Mains gear fills one front corner of a compressor's cabinet. Its two open sides need a wall against water and hot pipes.

Datums: front panel's inner face (X), near cover wall (Y), cabinet floor (Z); mm.

- Room: X to 183 (187 at the floor, where an earth tab stands), Y to 219, Z to 373. The front panel's foot is 2 thick.
- Floor: M6 at X 176, Y 21 and 176.
- Front panel: M4 at Y 200, Z 57, 207, 357.
- Rail, back at X 161.5: M4 at Y 29 and 179, Z 177.
- Control board, same side: M3, 110 × 85 about Y 124, Z 315.
- 24 V supply, back at Y 210: M3, 77 × 117 about X 76, Z 122.
- Valve bracket, behind it: M6 at X 73 and 98, Z 156.
- Grommets for 20 mm holes: Y 184, Z 249; X 63, Z 337.
- Load: 1.3 kg of electrics, about 2.4 kg of valves.
- Earthed through the rail.
- 300 yearly.

The corner needs two walls at right angles, so I fold both from one 1.5 mm sheet with no joint at their corner for water to pass. Galvanised steel needs no paint, and its bare zinc lets the rail's earth terminal earth the whole wall.

The walls end 371 above the floor, 2 mm under the room's limit. The one that meets the front panel starts 4 mm up, which clears that panel's 2 mm foot. Leaked water can still run in through that gap, but the floor has no rim along its sides to hold it, and the lowest bare live terminals, the 24 V supply's, are 42 mm up. A 22 mm flange takes the three front screws. The foot turns outward, which leaves the floor inside free for electrical gear. A 14 mm lip stiffens the free upright edge beside the cover.

All 19 holes are laser-cut before folding. Those for the rail, the board and the front screws take clinch nuts or standoffs, and the valve bracket gets pressed studs, so nobody has to hold a nut behind the wall. The 24 V supply has its own threads and needs only 3.6 mm clearance holes.

CAD program (build123d, mm):

```python
"""Partition, drawn in the cabinet's own axes: the brief's datums lie at x -248, y -216 and z 73."""

from build123d import *

PX, NX, PY, NY, UP, DOWN = (Vector(v) for v in ((1, 0, 0), (-1, 0, 0), (0, 1, 0), (0, -1, 0), (0, 0, 1), (0, 0, -1)))
OVER = Rot(180, 0, 0)
CLEAR = {3: 3.6, 4: 4.5, 6: 7, 8: 9}
CLINCH_HOLE = {3: 4.2, 4: 5.4, 6: 8.7}
LENGTH = 500
SHEET, END_T = 1.5, 2  # cover and partition; end panels, which bear the pull of the hoses
BRACKET_T = 2
FRONT = -LENGTH / 2
BASE_T = 3
END_TOP = 448
CASTOR_H = 70
DECK = CASTOR_H + BASE_T  # top of the base
EDGE_SCREWS = [(-16, z) for z in (430, 280, 130)]  # into the partition
BAY_X, BAY_Y, BAY_EDGE, BAY_TOP, BAY_FLANGE, BAY_LIP = -85, -4.5, -213, END_TOP - 2 * END_T, 22, 14  # outside of the partition
BAY_WALL = BAY_X - SHEET
BAY_BOLTS = [(BAY_X + 13, y) for y in (-195, -40)]
GROMMET_HOLE = 20
MOTOR_GROMMET, SIGNAL_GROMMET = (BAY_X, -32, 322), (-185, BAY_Y, 410)
RAIL_Y = -112
RAIL_Z = 250
RAIL_SCREW_PITCH = 150
POWER_AT = (-172, 195)
POWER_HOLES = (117, 77)
CONTROL_BOARD, CONTROL_BOARD_AT, CONTROL_STANDOFF = (120, 95), (-92, 388), 10
BOARD_MARGIN = 5  # edge to screw
BLOCK_X = -185
BLOCK_Z = 264
BLOCK_BOLTS = (10, 35)
BLOCK_BRACKET_DROP = 35


def at(point, way=UP):
    """A place whose z points along way; on a wall its y points up."""
    across = UP.cross(Vector(way))
    return Plane(point, across if across.length > 1e-6 else PX, way).location


def spot(place, x=0, y=0, z=0):
    return (place * Pos(x, y, z)).position


def grid(across, along):
    return [(i * across / 2, j * along / 2) for j in (-1, 1) for i in (-1, 1)]


def pierce(d, points, way):
    """Holes through sheet at points on or near it."""
    with Locations(*[at(p, way) for p in points]):
        Cylinder(d / 2, 10, mode=Mode.SUBTRACT)


def sheet_section(plane, corners, t, r=None):
    """Sheet of thickness t, lying left of the line through corners, with inside bend radius r."""
    r, face = r or t, [Vector(c) for c in corners]
    lefts = [UP.cross((b - a).normalized()) for a, b in zip(face, face[1:])]
    back = [p + (a + b) * (t / (1 + a.dot(b))) for p, a, b in zip(face, [lefts[0], *lefts], [*lefts, lefts[-1]])]
    with BuildSketch(plane, mode=Mode.PRIVATE) as section:
        Polygon(*face, *back[::-1], align=None)
        for k in range(1, len(face) - 1):
            outer, inner = (face[k], back[k]) if lefts[k - 1].cross(lefts[k]).Z > 0 else (back[k], face[k])
            fillet(section.vertices().sort_by_distance(inner)[0], r)
            fillet(section.vertices().sort_by_distance(outer)[0], r + t)
    return section.sketch


def folded(plane, corners, t, length, r=None):
    extrude(sheet_section(plane, corners, t, r), length, dir=plane.z_dir)


def behind(places, depth):
    return [p * Pos(0, 0, -depth) * OVER for p in places]


BAY_SEATS = [Pos(x, y, DECK + SHEET) for x, y in BAY_BOLTS]
POWER = Plane((POWER_AT[0], BAY_Y - SHEET, POWER_AT[1]), DOWN, NY).location
POWER_SEATS = behind([POWER * Pos(x, y) for x, y in grid(*POWER_HOLES)], SHEET)
RAIL = at((BAY_WALL, RAIL_Y, RAIL_Z), NX)
RAIL_SEATS = [RAIL * Pos(i * RAIL_SCREW_PITCH / 2, 0, 1) for i in (-1, 1)]
CONTROL_PLACE = at((BAY_X - CONTROL_STANDOFF, *CONTROL_BOARD_AT), NX)
CONTROL_SEATS = [CONTROL_PLACE * Pos(x, y) for x, y in grid(*(s - 2 * BOARD_MARGIN for s in CONTROL_BOARD))]
BRACKET_SEATS = [at((BLOCK_X + x, BAY_Y + BRACKET_T, BLOCK_Z - BLOCK_BRACKET_DROP), PY) for x in BLOCK_BOLTS]

bend, inside, sill = 2 * SHEET, FRONT + END_T, DECK + 2 * END_T
with BuildPart() as partition:
    folded(Plane.XY.offset(sill), [(BAY_X - BAY_LIP, BAY_EDGE), (BAY_X, BAY_EDGE), (BAY_X, BAY_Y), (inside, BAY_Y), (inside, BAY_Y - BAY_FLANGE)], SHEET, BAY_TOP - sill)
    folded(Plane.XZ.offset(bend - BAY_Y), [(BAY_WALL, DECK + BAY_FLANGE), (BAY_WALL, DECK), (BAY_X + BAY_FLANGE, DECK)], SHEET, BAY_Y - BAY_EDGE - 2 * bend)
    pierce(CLEAR[6], [p.position for p in BAY_SEATS], UP)
    pierce(CLINCH_HOLE[4], [(inside, *p) for p in EDGE_SCREWS] + [p.position for p in RAIL_SEATS], PX)
    pierce(CLINCH_HOLE[3], [spot(p, z=-CONTROL_STANDOFF) for p in CONTROL_SEATS], PX)
    pierce(6, [p.position for p in BRACKET_SEATS], PY)  # clinch studs
    pierce(CLEAR[3], [p.position for p in POWER_SEATS], PY)
    pierce(GROMMET_HOLE, [MOTOR_GROMMET], PX)
    pierce(GROMMET_HOLE, [SIGNAL_GROMMET], PY)

result = partition.part
```
